An underwater vehicle of about 24 kg stands on four legs cut from 12 mm plastic sheet (edges rounded by 4 mm), and each leg's end needs a replaceable shoe against quay and rock. With x from the vehicle's mid-length and heights from the ground, the leg ends 4 mm up, between x 101 and 188 mm. It widens upward, to x 94 at 30 mm height on one edge and x 201 at 57 mm on the other. It has 4.5 mm holes at x 123, 143 and 163, 13 mm up. Above them is a curved slot that must stay open; its lower edge rises from 35.5 mm at x 120 to 52 mm at x 176. Two legs are mirror images of the other two. A clumsy landing puts the whole 240 N on one shoe. It is wet with seawater most of the time, and 200 are needed a year.

HDPE slides over rock, takes knocks and doesn't mind seawater. The shoe is milled from it as a block with a 12.5 mm slot, which leaves 0.25 mm on each side of the leg.

The leg's end stands on the slot's 4 mm floor, so the ground load goes straight into the leg: 240 N over the flat of its rounded end, about 78 x 4 mm, is 0.8 MPa. Three M4 bolts through 7.75 mm cheeks only keep the shoe on. Their centres are 13 mm up, which holds heads and nuts about 9 mm clear of the ground.

The top follows a curve through heights of 30, 40 and 57 mm. It covers as much of the leg as it can and still stays 2 to 4 mm below the open slot. The slot for the leg runs out at both ends, so grit and water wash through. The shoe is the same on both sides of its middle plane, so one shape fits all four legs.

The model, in CadQuery:

```python
"""Foot. A shoe over a leg's end; x along the vehicle, y up, z across, 0 in the middle of the plate."""

import cadquery as cq

CLEAR = {2: 2.4, 3: 3.4, 4: 4.5, 5: 5.5, 6: 6.6}
SHEET = 12
EDGE_R = 4
FOOT_TOP = [(94, 30), (150, 40), (201, 57)]
FOOT_SOLE, SOLE, CHEEK, FOOT_PLAY = (102, 187), 4, 8, 0.5
FOOT_SCREWS, FOOT_SCREW_Z = (123, 143, 163), 13

slot = cq.Workplane("XY", origin=(0, SOLE, 0)).box(600, 100, SHEET + FOOT_PLAY, centered=(True, False, True))

foot = (
    cq.Workplane("XY")
    .moveTo(*FOOT_TOP[0])
    .threePointArc(FOOT_TOP[1], FOOT_TOP[2])
    .lineTo(FOOT_SOLE[1], 0)
    .lineTo(FOOT_SOLE[0], 0)
    .close()
    .extrude(SHEET / 2 + CHEEK, both=True)
    .edges("|Z")
    .fillet(EDGE_R)
    .cut(slot)
    .faces(">Z")
    .workplane(origin=(0, 0, 0))
    .pushPoints([(x, FOOT_SCREW_Z) for x in FOOT_SCREWS])
    .hole(CLEAR[4])
)

result = foot
```
